A small robot arm turns on one ball bearing, whose lower part sits in a printed drum. This part centres the upper part of the outer ring and holds it down.

Heights count from the drum's seat face, z = 0; the bearing's axis is the centre.
- Bearing: outer ring 37 mm across, its top at z = 4.0.
- The drum offers four 2.5 mm pilots for M3 screws at (±16, ±16).
- Turning parts inside are up to 28.4 mm across and must not be touched.
- A turning disc passes overhead at z = 5.6. Four screw tips hang from it down to z = 4.2 and sweep round 27.5 mm from the axis.
- The ring must be clamped endwise, with no play.
- Load: a knock on the arm tilts the bearing with 2.6 N m.
- Indoors, dry; 20 a year.

The ring needs a seat around it and a stop above it, so the part is a ring with an inward lip, printed solid in PLA on that lip.

The seat is 37.2 mm across, a push fit that lets the bearing settle before it is clamped. It is 3.8 mm deep. With the ring's top at 4.0 mm, the underside stays 0.2 mm off the drum, so the screws press on the ring and not on the drum.

The lip is 1.2 mm thick with a 33 mm bore. It covers 2 mm of the ring and leaves 2.3 mm around the turning parts. The top ends at 5.2 mm, 0.4 mm under the disc.

Four round lobes, 8.4 mm across, carry the countersunk holes at the rim of the 44 mm ring. They reach 26.8 mm from the axis, 0.7 mm inside the sweep of the disc's screw tips. The arm turns, so the tilt can fall along a diagonal, where the screws are 45.3 mm apart: it then puts 2.6 / 0.0453, about 57 N, on one screw. The heads lie flush because the disc sweeps over them.

CAD program (build123d, mm):

```python
"""Bearing housing. Centres on the outer ring and clamps it into the drum's seat.

The solid's underside is at z = 0, which is 0.2 mm above the drum's seat face.
BEARING_Z, BEARING_TOP, SEAT_TOP and HOUSING_TOP count from the drum's foot, 43.8 mm below that face.
"""

from build123d import *

CLEAR = 3.4
HEAD_D = 5.6
HEAD_LAND = 0.35
SINK_R = HEAD_D / 2 + HEAD_LAND
LEAD_IN = 0.4
PUSH_FIT = 0.2
BEARING_OD = 37
BEARING_W = 7
BEARING_Z = 40.8
BEARING_TOP = BEARING_Z + BEARING_W
SEAT_D = BEARING_OD + PUSH_FIT
ABUTMENT_D = 33
RING_LIP = 1.2
NIP = 0.2  # left between the two pieces that clamp a ring
HOUSING_D, SEAT_TOP, HOUSING_TOP = 44, BEARING_Z + 3, BEARING_TOP + RING_LIP
PILLAR_AT = 16
PILLAR_D = 8.4
PILLARS = [(x, y) for x in (-PILLAR_AT, PILLAR_AT) for y in (-PILLAR_AT, PILLAR_AT)]
HIGH = (Align.CENTER, Align.CENTER, Align.MAX)
OVER = Rot(180, 0, 0)


def bore(place, d, depth, mouth=LEAD_IN):
    """A hole with a chamfered mouth."""
    with Locations(place):
        Cylinder(d / 2, depth, align=HIGH, mode=Mode.SUBTRACT)
        Cone(d / 2, d / 2 + mouth, mouth, align=HIGH, mode=Mode.SUBTRACT)


def sunk(place, d, depth):
    """A hole that takes a countersunk M3 head flush."""
    bore(place, d, depth, SINK_R - d / 2)


def housing_outline():
    with BuildSketch() as ring:
        Circle(HOUSING_D / 2)
        with Locations(*PILLARS):
            Circle(PILLAR_D / 2)
        Circle(ABUTMENT_D / 2, mode=Mode.SUBTRACT)
    return ring.sketch


high = HOUSING_TOP - SEAT_TOP - NIP
with BuildPart() as housing:
    extrude(housing_outline(), amount=high)
    bore(OVER, SEAT_D, high - RING_LIP)
    for x, y in PILLARS:
        sunk(Pos(x, y, high), CLEAR, high)

result = housing.part
```
